- The pin links the lever of a rivet tool to the case that pulls the mandrel.
- Datum: the tool's middle plane, on the pin's axis.
- Lever: 1.9 mm walls, 20.4 mm over their outsides, with 9.2 mm holes.
- Case: a 16 mm eye with a 10.2 mm bore along the pull. Its cross hole fits a 9 mm pin; the hole's shape may follow the pin's.
- Frame: cheeks 26 mm over their outsides, with windows 11 mm wide. The pin goes in through one and must not stand proud of either.
- A 9.8 mm spring in the case presses on the pin's underside with 13 to 18 N.
- Broken mandrels up to 2.9 mm thick must leave along the case's axis, past the pin.
- Pull: 5 kN, 6.5 kN at worst.
- It must stay in during use and come out for cleaning; 100,000 a year.

An ordinary clip large enough for a 9 mm pin would not pass an 11 mm window, so the spring already pressing on the pin retains it. It rises into a recess 10 mm across and 1.5 mm deep, whose square shoulders stop the pin from sliding.

A 3.6 mm hole through the recess lets the mandrel out. A flat 3.5 mm from the axis keys the pin in the case and keeps that hole in line. It also leaves 1.6 mm beside the pin for a thin blade, which holds the spring down when the pin is fitted or removed.

The 10 mm head fits the window. With a 23 mm shank, both ends lie inside the cheeks.

The recess and hole weaken the middle, where bending is greatest: an estimated 470 MPa at 5 kN, to be tested. The pin is therefore 42CrMo4, cold headed, machined, hardened and blackened.

CAD program (FreeCAD, mm):

```python
"""Cross pin. The head's underside lies at z = 0, the recess faces +y. The flat keeps the pin from turning in the case, the spring in the recess from sliding out."""

import FreeCAD as App
import Part
from FreeCAD import Vector

CROSS_HEAD_D, CROSS_HEAD_H = 10, 2.2
CROSS_D = 9
PIN_CHAMFER = 0.5
CROSS_L, KEY_FLAT = 23, 3.5  # shank, and the distance from its axis of the flat that keys it to the jaw case
SEAT_D, SEAT_DEPTH = 10, 1.5  # square-shouldered recess for the jaw spring
STEM_EXIT = 3.6
FRAME_T = 2.28
FRAME_W = 26
SIDE_PLAY = 0.5
LEVER_W = FRAME_W - 2 * (FRAME_T + SIDE_PLAY)


def turned(profile):
    """A solid of revolution about z from (radius, z) points."""
    points = [Vector(r, 0, z) for r, z in profile]
    face = Part.Face(Part.makePolygon(points + points[:1]))
    return face.revolve(Vector(0, 0, 0), Vector(0, 0, 1), 360)


CROSS_PROFILE = [(0, -CROSS_HEAD_H), (CROSS_HEAD_D / 2 - PIN_CHAMFER, -CROSS_HEAD_H), (CROSS_HEAD_D / 2, PIN_CHAMFER - CROSS_HEAD_H), (CROSS_HEAD_D / 2, 0),
                 (CROSS_D / 2, 0), (CROSS_D / 2, CROSS_L - PIN_CHAMFER), (CROSS_D / 2 - PIN_CHAMFER, CROSS_L), (0, CROSS_L)]
SEAT_Z = LEVER_W / 2 + 0.1

flat = Part.makeBox(CROSS_D, CROSS_D, CROSS_L, Vector(KEY_FLAT, -CROSS_D / 2, 0))

seat_floor = Vector(0, CROSS_D / 2 - SEAT_DEPTH, SEAT_Z)
seat = Part.makeCylinder(SEAT_D / 2, CROSS_D, seat_floor, Vector(0, 1, 0))
stem_hole = Part.makeCylinder(STEM_EXIT / 2, CROSS_D, seat_floor, Vector(0, -1, 0))

pin = turned(CROSS_PROFILE).cut(flat).cut(seat).cut(stem_hole)

result = pin
Part.show(result)
```
